- Forms the back of a plastic electronics case in a backpack, and sheds the 3 W of its processor without a fan, in air of up to 30 C.
- Datum: computer's corner in plan, X along the case.
- Case: a recess from X = -12 to 151 and Y = -13 to 61, 1.5 mm deep, corners 5 mm. M3 inserts at X = -7/146, Y = -8/56.
- The heat arrives through a metal foot, 28 x 7 mm from (7.5, -9), with M3 threads at X = 13.5 and 29.5, Y = -5.5.
- A notch in the case, Y = 20 to 36 and up to X = 8, gives access to a memory card and must stay open.
- A strap crosses the back from X = 43 to 69, and needs a smooth surface there.
- Output: 50 a year.

The heat enters at one corner, so the plate must spread it before the air can take it. Nearly pure aluminium, 1050, conducts better than the stronger alloys, and there is little load to carry. Spreading is estimated at 2 K/W, so 6 K at 3 W; this is to be tested.

The plate uses almost the whole recess: 162 x 73 mm, with a gap of 0.5 mm all round. At 1.5 mm thick it lies flush, and the strap runs over it smoothly. It weighs about 46 g.

A cut-out 18 mm wide, ending at X = 9, stays 1 mm clear of the card's notch. Six holes of 3.8 mm give the M3 screws some room: four into the case, two into the foot.

The part is flat, so laser cutting makes it without tooling. It is then tumbled, and anodised black so that it radiates.

The part in build123d (millimetres):

```python
"""Heat plate."""

from build123d import *

CASE_X = (-11, 150)
CASE_Y = (-12, 60)
WALL = 2
CASE_CORNER = 4
LID_LIP = 1
PLAY = 0.5
SCREW_CLEAR = 3.8
CARD_NOTCH = 16
CARD_NOTCH_X = 8
POST_INSET = 4
POSTS = [(x, y) for x in (CASE_X[0] + POST_INSET, CASE_X[1] - POST_INSET) for y in (CASE_Y[0] + POST_INSET, CASE_Y[1] - POST_INSET)]
BRIDGE_X = (7.5, 35.5)
BRIDGE_Y = (-9, 38)
BRIDGE_LEG = 7
BRIDGE_SCREWS = [(x, BRIDGE_Y[0] + BRIDGE_LEG / 2) for x in (BRIDGE_X[0] + 6, BRIDGE_X[1] - 6)]
PLATE_THICK, PLATE_INSET, NOTCH_CORNER = 1.5, LID_LIP + PLAY, 1.5  # it lies flush in a rim
PLATE_NOTCH = (CARD_NOTCH_X + 1, CARD_NOTCH + 2)  # round the card's notch in the case: the x at which it ends, its width
COMPUTER = (85, 56, 1.4)  # Raspberry Pi 3 outline, with four M2.5 on 58 x 49
CASE_BACK = -WALL - PLATE_THICK


def plate_corners():
    """The heat plate's outline, clockwise from the notch: x, y and the radius of each corner."""
    (x0, x1), (y0, y1) = ((low - WALL + PLATE_INSET, high + WALL - PLATE_INSET) for low, high in (CASE_X, CASE_Y))
    (end, wide), radius = PLATE_NOTCH, CASE_CORNER + WALL - PLATE_INSET
    near, far = (COMPUTER[1] - wide) / 2, (COMPUTER[1] + wide) / 2
    return [(end, far, NOTCH_CORNER), (x0, far, NOTCH_CORNER), (x0, y1, radius), (x1, y1, radius), (x1, y0, radius), (x0, y0, radius), (x0, near, NOTCH_CORNER), (end, near, NOTCH_CORNER)]


with BuildPart() as plate:
    with BuildSketch(Plane.XY.offset(CASE_BACK)) as outline:
        Polygon(*[corner[:2] for corner in plate_corners()[::-1]], align=None)
        for x, y, radius in plate_corners():
            fillet(outline.vertices().sort_by_distance((x, y, 0))[0], radius)
        with Locations(*POSTS, *BRIDGE_SCREWS):
            Circle(SCREW_CLEAR / 2, mode=Mode.SUBTRACT)
    extrude(amount=PLATE_THICK)

result = plate.part
```
